Keep a 6007 ball bearing, 35 x 62 x 14 mm, in the open side of its bore; its outer ring lies flush with the face of a 25 mm aluminium beam, and the shaft passes out through the middle. A shaft coupling, 65 mm in diameter, turns 7 mm from that face, and two walls stand 50 mm either side of the axis. In an emergency stop the 70 kg rotor pushes the bearing outward with about 875 N. Twenty are needed a year.

The coupling sets the thickness. It turns 7 mm from the beam, so a 6 mm flat ring leaves 1 mm of clearance, and nothing may stand proud of it. Four M4 countersunk screws therefore lie flush, at the corners of a 52 mm square. They share the 875 N at about 220 N each.

The bore is 54 mm. It covers the outermost 4 mm of the 62 mm bearing all round, which is enough to hold the outer ring, and stays well clear of the inner ring and the shaft. The outside diameter of 86 mm leaves metal round the countersinks and 7 mm to the walls on either side.

It is turned from 6061 bar, drilled and countersunk, then anodised. The ring's outer edge is broken by 0.5 mm. No locating spigot is needed, because the bearing sits in the beam's own bore and the cap only presses on its face.

CAD program (CadQuery, mm):

```python
"""Bearing cap."""

import cadquery as cq

CLEARANCE = 4.5  # M4
SUNK_HEAD = 2 * 1.12 * 4  # ISO10642, M4
LEAD_IN = 0.5
FLIP_CAP_D, FLIP_CAP_T, FLIP_CAP_HOLES = 86, 6, 26

cap = (
    cq.Workplane("XY")
    .circle(FLIP_CAP_D / 2)
    .circle(54 / 2)
    .extrude(FLIP_CAP_T)
    .faces(">Z")
    .edges(cq.selectors.RadiusNthSelector(-1))
    .chamfer(LEAD_IN)
    .faces(">Z")
    .workplane(origin=(0, 0, FLIP_CAP_T))
    .rarray(2 * FLIP_CAP_HOLES, 2 * FLIP_CAP_HOLES, 2, 2)
    .cskHole(CLEARANCE, SUNK_HEAD, 90)
)

result = cap
```
